- Presents the start switch of a climbing robot to the user's thumb, at the left of its electronics deck.
- Datum: one M3 hole in the deck, which is a 3 mm acrylic plate.
- The slide switch has a 17 x 6 mm frame with two M2 threads 13 mm apart. Its body is 6 mm deep, with 3 mm tags behind. The slider measures 5 x 4.5 mm, moves 2.5 mm and stands 5 mm above the frame.
- A row of controller sockets rises 16.1 mm from the deck. It lies 9 to 11.5 mm above the datum and begins 15.8 mm to its left, running right. Wires leave it from 9.4 mm left of the datum onward. The two sockets at the row's left end stay unused and may be covered. The board that carries the row reaches lower, to 7.7 mm above the datum, and lies 6 to 7.6 mm off the deck.
- The thumb may press with 50 N toward the deck.
- Yearly need: 50. Dry outdoor use.

The sockets decide the height: the switch's face has to pass over the row's unused end. A Z-shaped tab lifts it there. Its face lies 17 to 19 mm off the deck, which leaves 0.9 mm above the sockets and room behind for the switch's body and tags.

It is laser cut from 2 mm aluminium 5052 and bent twice. The screw holes lie near the bends and are drilled after them.

The face runs to the left, away from the wired sockets. Its window is 7.8 x 5 mm, so the 5 mm slider has its 2.5 mm of travel and a little play. The slider stands 3 mm proud of the sheet for the thumb. Window and screw holes are tilted by 16 degrees.

A 50 N press acts about 15.5 mm from where the foot's flat begins. Over the 13 mm width that gives 50 × 15.5 / 8.7 = 89 MPa, below yield; a 1 mm sheet would bend. The single M3 bolt in acrylic is the weaker link, since this press levers on it with about 220 N.

The part in build123d (millimetres):

```python
"""Run switch tab. The origin lies on the deck's face, 6.5 mm left of the datum hole; x points right, z up and -y away from the deck."""

import math
from build123d import *

SHEET, SHEET_R = 2, 2
M2_CLEAR = 2.4
M3_CLEAR = 3.4
RUN_TAB_H = 19
RUN_TAB_W = 13
RUN_TAB_FOOT = 10.5
RUN_TAB_BOLT = 6.5
RUN_TAB_FACE = [(-3, -RUN_TAB_W / 2), (-8.5, -7.5), (-22.5, -4), (-20.5, 14), (-4.5, 13), (-3, RUN_TAB_W / 2)]
RUN_AT = (-12.5, 3)
RUN_TILT = 16
RUN_PITCH = 13
RUN_WINDOW = (7.8, 5)
RUN_HOLES = [(RUN_AT[0] + side * RUN_PITCH / 2 * math.cos(math.radians(RUN_TILT)), RUN_AT[1] - side * RUN_PITCH / 2 * math.sin(math.radians(RUN_TILT))) for side in (1, -1)]
RUN_TAB_LINE = [(-4, SHEET / 2 - RUN_TAB_H), (0, SHEET / 2 - RUN_TAB_H), (0, -SHEET / 2), (RUN_TAB_FOOT, -SHEET / 2)]


def bent_section(middle, thick, radius):
    """The section of a strip that is bent along its middle line."""
    with BuildSketch() as section:
        with BuildLine():
            FilletPolyline(*middle, radius=radius + thick / 2)
        trace(line_width=thick)
    return section.sketch


section = bent_section(RUN_TAB_LINE, SHEET, SHEET_R)
with BuildPart() as tab:
    extrude(section, RUN_TAB_W / 2, dir=(0, 0, 1), both=True)
    with BuildSketch(Plane.XZ.offset(RUN_TAB_H)):
        Polygon(*RUN_TAB_FACE[::-1], align=None)
        with Locations(Location(RUN_AT, -RUN_TILT)):
            Rectangle(*RUN_WINDOW, mode=Mode.SUBTRACT)
    extrude(amount=SHEET, dir=(0, 1, 0))
    with Locations(*[Plane.XZ * Pos(x, z) for x, z in RUN_HOLES]):
        Hole(M2_CLEAR / 2)
    with Locations(Plane.XZ * Pos(RUN_TAB_BOLT, 0)):
        Hole(M3_CLEAR / 2)

result = tab.part
```
